- Work surface behind the tape track, from which an operator pushes electronic parts into the tape. It must conduct, and shed nothing onto the parts.
- x along the tape, y to the front from the rear rail's inner face, z up.
- Rail: top at z 155, y −25 to −3.25, from x −404 on; M4 threads at x −304 and 38, y −17. The tape's edge runs 1.2 mm lower, y −3.25 to 0, and needs a roof.
- Support: a loose lip at z 155, y −128 to −116.5, x −335.5 to 64.5.
- An entry guide lies on top, with M4 screws into the rail at x −383.5 and −374, y −17.5. Its 3 mm tongue dips to the tape's edge at x −386.5 to −379.5, y −3 to 0.
- A sensor post, 8 mm thick, stands at x 91, y −32.
- Trays and forearm: 50 N anywhere.
- 120 a year.

Bare stainless steel conducts and has no paint to flake, so the table is a flat 304 sheet, laser-cut, brushed and passivated. It measures 490 × 240 × 1.52 mm.

The worst load is 50 N on a free corner, where the stress is about 3 × 50 / 1.52² = 65 MPa. That is well below yield, though the corner will sag by several millimetres.

The front edge ends level with the rail's inner face and so roofs the tape's edge. Because that edge guides the tape, the screw holes are slots with 3 mm of travel, and the table is lined up with the rail before it is tightened. A notch of 25 × 4.5 mm at the entry corner lets the guide's tongue down to the tape.

The far end stops at x 86, 1 mm short of the sensor post. The three corners without the notch have a 4 mm radius, and the whole rim is rounded to 0.3 mm on both faces for the resting forearm.

The part in OpenSCAD (millimetres):

```openscad
// Rear table. z counts from its underside, which lies on the rail's top, at z 155 in the brief.

$fn = 96;

CLEAR_4 = 4.5;
SHEET = 1.52;
BRUSHED_R = 0.3;  // on the cut edges of large sheet that a hand meets
RAIL_X = 404;
TABLE_X = [-404, 86];
TABLE_Y = [-240, 0];
TABLE_R = 4;
TABLE_HOLES = [[38, -17], [-304, -17]];
SET_BACK = 3;  // tables and entry guides are lined up with the rails in slots
ENTRY_HOLES = [30, 20.5];
ENTRY_OUT = 17.5;
ENTRY_TONGUE_X = [17.5, 24.5];
ENTRY_ROOM = [2 * ENTRY_TONGUE_X[1] + 1, 9];
ENTRY_ROOM_R = 1;
eps = 0.1;

// The brushed edge of the sheet at x, from bottom to top; side is 1 with the sheet at its left, -1 at its right.
function brushed_edge(x, side) = concat(
    [for (t = [-90:7.5:0]) [x - side * BRUSHED_R * (1 - cos(t)), BRUSHED_R * (1 + sin(t))]],
    [for (t = [0:7.5:90]) [x - side * BRUSHED_R * (1 - cos(t)), SHEET - BRUSHED_R * (1 - sin(t))]]
);

module brushed_plate() {
    hull()
        for (x = [TABLE_X[0] + TABLE_R, TABLE_X[1] - TABLE_R], y = [TABLE_Y[0] + TABLE_R, TABLE_Y[1] - TABLE_R])
            translate([x, y, 0])
                rotate_extrude()
                    polygon(concat([[0, 0]], brushed_edge(TABLE_R, 1), [[0, SHEET]]));
}

// Section of the entry guides' room, from x = inner to its flared wall.
module room_section(inner) {
    wide = ENTRY_ROOM_R + BRUSHED_R;
    polygon(concat(
        [[inner, -eps], [wide, -eps]],
        brushed_edge(ENTRY_ROOM_R, -1),
        [[wide, SHEET + eps], [inner, SHEET + eps]]
    ));
}

// Room for the entry guides, with a rounded inner corner and brushed rims.
module entry_room() {
    run = ENTRY_ROOM - 2 * [ENTRY_ROOM_R, ENTRY_ROOM_R];
    translate([-RAIL_X + run[0] / 2, -run[1] / 2, 0]) {
        rotate_extrude()
            room_section(0);
        translate([0, run[1], 0])
            rotate([90, 0, 0])
                linear_extrude(run[1])
                    room_section(-run[0]);
        rotate([90, 0, -90])
            linear_extrude(run[0])
                room_section(-ENTRY_ROOM_R);
    }
}

// An upright slot between two centres along y.
module slot(x, y, width) {
    hull()
        for (v = y)
            translate([x, v, -eps])
                cylinder(d = width, h = SHEET + 2 * eps);
}

difference() {
    brushed_plate();
    entry_room();
    for (p = TABLE_HOLES)
        slot(p[0], [p[1], p[1] + SET_BACK], CLEAR_4);
    for (x = ENTRY_HOLES)
        slot(x - RAIL_X, [-ENTRY_OUT, SET_BACK - ENTRY_OUT], CLEAR_4);
}
```
